Four 30 mm guide rods hang side by side in a breaker's spring drive, one pair for each main spring. Their lower ends are free and would sway under the crank's side thrust; this part joins them.

Positions are in mm from the closing spring's axis, x to the right and y to the rear, in the plane of the rod ends.

- Rods at (-112, 0), (112, 0), (188, 119) and (412, 119), each with an M16 thread in its end face.
- An M20 draw rod moves up and down on each spring's axis. Its split pin reaches 17 mm out. At (0, 0) it comes down to 32 mm below the plane; at (300, 119) it stops 3 mm above.
- Thrust: up to 2.9 kN along x, either way, on the first pair, well above the rod ends.
- The cabinet floor is 37 mm below the plane.
- Indoors in a dry cabinet. 300 a year.

One flat plate can do this, so it is laser cut from 20 mm S355 and zinc plated. With 10 mm bolt heads under it, 7 mm remain above the floor.

Arms join each pair of rods, and a link between the two nearest rods, 141 mm apart, lets the second pair share the thrust. If half of it crosses over, the link bends with 1.45 kN x 119 mm. On 11,700 mm³ at the bolt hole that is 15 MPa.

The closing spring's draw rod has to pass through. A 46 mm hole leaves about 6 mm round its split pin. The plate widens to 106 mm there, so 30 mm of steel stand on each side, together as much as the 60 mm rod ends of the arms. The other draw rod stops only 3 mm above, so it gets the same hole.

The bolt holes are 18 mm for M16. That 1 mm all round lets the tie clamp the rods where they hang, without pulling them out of line. Inside corners have 10 mm radii.

CAD program (build123d, mm):

```python
"""Guide tie. Joins the guide rods' lower ends into one frame, against the crank's side thrust; the closing spring's draw rod passes through it.

Here the closing spring's axis is at x = -305, y = -147. The plate's underside is z = 0, and its top, z = 20, meets the rod ends.
"""

from math import acos, atan2, cos, degrees, dist, radians, sin
from build123d import *

Z = Vector(0, 0, 1)
ON_BASE = (Align.CENTER, Align.CENTER, Align.MIN)
CUT = Mode.SUBTRACT


def polar(r, angle, about=(0, 0)):
    return about[0] + r * cos(radians(angle)), about[1] + r * sin(radians(angle))


def heading(a, b):
    return degrees(atan2(b[1] - a[1], b[0] - a[0]))


CLEAR = {4: 4.5, 5: 5.5, 6: 6.6, 8: 9, 10: 11, 12: 13.5, 16: 18, 20: 22}
LEVER_T = 20
CHASSIS_T = 20
CAM = (-305, 1570)
LATCH_Y = -115
LEVER_Y = -40
STRAP_GAP = 2
CLOSING_AXIS = (CAM[0], LATCH_Y - 1.5 * LEVER_T - STRAP_GAP)
OPENING_AXIS = (-5, LEVER_Y + LEVER_T / 2 + STRAP_GAP)
GUIDE_PITCH = 224
TIE_W = 60
TIE_HOLE = 46


def lobes(*pairs):
    """The outline of a lever: pairs of circles (x, y, r), each joined by its tangents."""
    with BuildSketch() as sketch:
        for a, b in pairs:
            way, spread = heading(a, b), degrees(acos((a[2] - b[2]) / dist(a[:2], b[:2])))
            Polygon(*[polar(c[2], way + side * spread, c) for c, side in ((a, -1), (b, -1), (b, 1), (a, 1))], align=None)
        for x, y, r in sorted({c for pair in pairs for c in pair}):
            with Locations((x, y)):
                Circle(r)
    return sketch.sketch


def slab(sketch, z0, z1, mode=Mode.ADD):
    extrude(Pos(0, 0, z0) * sketch, z1 - z0, dir=Z, mode=mode)


def boss(d, length, places=((0, 0, 0),), along=Z, mode=Mode.ADD):
    with Locations(*[Plane(Vector(*p), z_dir=along).location for p in places]):
        Cylinder(d / 2, length, align=ON_BASE, mode=mode)


def bore(d, length, places=((0, 0, 0),), along=Z):
    boss(d, length, places, along, CUT)


def hollow_edges(part):
    """The edges at which two faces meet in an inside corner."""
    sides = {}
    for face in part.faces():
        for edge in face.edges():
            sides.setdefault(edge, []).append(face)

    def hollow(point, a, b):
        up, out = a.normal_at(point), b.normal_at(point)
        return up.get_angle(out) > 10 and a.distance_to(point + (out - up * up.dot(out)).normalized() * 0.2) < 0.1

    return ShapeList(edge for edge, faces in sides.items() if len(faces) == 2 and hollow(edge @ 0.5, *faces))


def blend(part, radius, where=lambda point: True):
    """Rounds the inside corners of a part that is being built."""
    fillet([edge for edge in hollow_edges(part.part) if where(edge @ 0.5)], radius)


GUIDE_RODS = [(x + side * GUIDE_PITCH / 2, y) for x, y in (CLOSING_AXIS, OPENING_AXIS) for side in (-1, 1)]

rods = [(*p, TIE_W / 2) for p in GUIDE_RODS]
eyes = [(*axis, (TIE_W + TIE_HOLE) / 2) for axis in (CLOSING_AXIS, OPENING_AXIS)]
with BuildPart() as part:
    slab(lobes(*[(eyes[k // 2], rod) for k, rod in enumerate(rods)], rods[1:3]), 0, CHASSIS_T)
    blend(part, 10)
    bore(CLEAR[16], CHASSIS_T, GUIDE_RODS)
    bore(TIE_HOLE, CHASSIS_T, [CLOSING_AXIS, OPENING_AXIS])

result = part.part
```
